- Shows an electrician the data of a key switch, on the round housing behind the panel.
- Housing: a drum 37.8 mm across and 13.5 long, its axis level. It tapers by 1 degree a side from near its middle to both ends. A parting line runs round the middle and should be hidden where possible.
- At the bottom of the drum is a moulding mark. Keep 5 mm of the circumference clear there.
- At one end of the drum stands a round flange 38.4 across, at the other a rectangular cover. The label must stay below the flange's rim and touch neither.
- It is put on by hand after the housing has been assembled, and must not come off in service.
- Loads: none but handling. The air is dry.
- Yearly need: 20,000.

A strip wound round the drum gives the most room for print and hides the parting line on all but the bottom. It is die cut from polyester film and held by adhesive.

- **Thickness:** 0.1 mm. The flange's rim stands (38.4 - 37.8) / 2 = 0.3 mm above the drum, so it still shields the label's edge by 0.2 mm. Wound to this radius, the film stretches by only 0.1 / 38 = 0.3%, so it has little urge to spring open.
- **Width:** 12.9 mm on a drum 13.5 long. That leaves 0.3 mm at each end for an unsteady hand.
- **Length:** 340 degrees of the drum, about 112 mm. The ends stay 20 degrees apart, or 37.8 x 3.14 x 20 / 360 = 6.6 mm, which clears the moulding mark. They don't overlap, so there is no step to catch a finger.

The model, in OpenSCAD:

```openscad
// Label, as wound on the drum. Drawn with the drum's axis upright, along z, and z = 0 at half the label's width.
// The gap lies between 340 and 360 degrees from +x; on the switch the axis is level and the gap is at the bottom.

$fn = 360;

drum_d = 37.8;
label_t = 0.1;
label_w = 12.9;
label_arc = 340;

rotate_extrude(angle = label_arc)
    translate([drum_d / 2, -label_w / 2])
        square([label_t, label_w]);
```
